Design the arm that joins two clamp blocks on a seabed camera frame. One block sits on a frame tube, the other carries a camera, lamp or battery. Take the first block's pivot as datum; the second pivot lies 120 mm away, and the blocks lie on opposite faces of the arm. The tube's block covers 62 × 64 mm, the instrument's 84 × 64 mm, both with 4 mm corner radii; the instrument's block may lie with its long side across the arm or along it.

Each block brings four M5 bolts on a 60 mm circle, at 45° to the line between the pivots, with 10 mm washers and 3 kN in each bolt. Both joints must turn 45° by hand from there, in opposite senses seen from one face, and then hold.

The heaviest instrument weighs nearly 1.8 kg; a rope snatch of 3 g makes that 52 N in any direction. Each end also needs a place for a lanyard or a 2.5 mm cable tie. It spends weeks in seawater. We need 80 a year.

Two joints that turn and lock on the same four bolts call for curved slots, and a flat plate can have them all in one laser cut. Stainless 316 needs no coating, which the washers would scrape off. Weeks in the sea can still pit it in the tight gaps under washers and blocks, so rinse it in fresh water after each stay and look there whenever the bolts are out.

The slots are 5.4 mm wide on a radius of 30 mm and span 45°, so their ends are the stops. Four bolts at 3 kN hold 4 × 3,000 × 0.03 × 0.15 = 54 N·m when wet.

The snatch bends the plate with about 50 N × 120 mm = 6 N·m. Where the slots take most, about 80 mm of the 100 mm width is left. At 3 mm thick that gives 6,000 / 120 = 50 MPa, far below the yield of about 205 MPa.

The ends are round, which leaves 17 mm outside the slots. A small lug at each end has a 9 mm eye for lanyard or tie, and 3 mm fillets where it joins the plate.

The first pivot's lug sits on the centre line, 48 mm out. At the second pivot such an eye would reach from 43.5 to 52.5 mm, while the corners of an instrument's block set along the arm sweep out to 51.2 mm. Near 36° of turn that would leave a gap of 1.3 mm, too little for lanyard or tie. At 57 mm the eye would be clear, but the arm 9 mm longer: slid 18 mm up its tube, the lamp's arm would strike the frame's top corner.

So the second lug sits 52 mm from its pivot and 22.5° off the centre line, the way that the block turns. That is halfway through the turn, so only the block's short side comes near. At either end of the turn 52 × cos 22.5° - 42 - 4.5 = 1.5 mm is left between block and eye, and the whole eye stays open. A block set across the arm stays 11.5 mm away.

The model, in build123d:

```python
"""Bracket plate."""

from math import cos, radians, sin
from build123d import *

PLATE_W, PLATE_T, PLATE_PITCH = 100, 3, 120
LUG_AT, FAR_LUG_AT, LUG_R, LUG_HOLE = 48, 52, 11, 9  # the lugs' distances are from the first and the second pivot
SLOT_R, SLOT_W, SLOT_ARC = 30, 5.4, 45


def ring_of(diameter, count, start=90):
    return [(diameter / 2 * cos(radians(start + 360 * k / count)), diameter / 2 * sin(radians(start + 360 * k / count))) for k in range(count)]


BOLTS = ring_of(2 * SLOT_R, 4, SLOT_ARC)
# The second lug stands aside by half the turn of its block, whose corners so miss the eye
LUGS = [(0, -LUG_AT), (FAR_LUG_AT * sin(radians(SLOT_ARC / 2)), PLATE_PITCH + FAR_LUG_AT * cos(radians(SLOT_ARC / 2)))]

with BuildPart() as plate:
    with BuildSketch() as outline:
        with Locations((0, PLATE_PITCH / 2)):
            SlotCenterToCenter(PLATE_PITCH, PLATE_W, rotation=90)
        with Locations(*LUGS):
            Circle(LUG_R)
        fillet(outline.vertices().filter_by(lambda v: LUG_R / 2 < abs(v.X) < SLOT_R), PLATE_T)  # where the lugs leave the plate
        with Locations(*LUGS):  # lanyard eyes
            Circle(LUG_HOLE / 2, mode=Mode.SUBTRACT)
        for y, start in ((0, SLOT_ARC), (PLATE_PITCH, 0)):
            for k in range(len(BOLTS)):
                SlotArc(Edge.make_circle(SLOT_R, Plane((0, y, 0)), start + 90 * k, start + 90 * k + SLOT_ARC), SLOT_W, mode=Mode.SUBTRACT)
    extrude(amount=PLATE_T)

result = plate.part
```
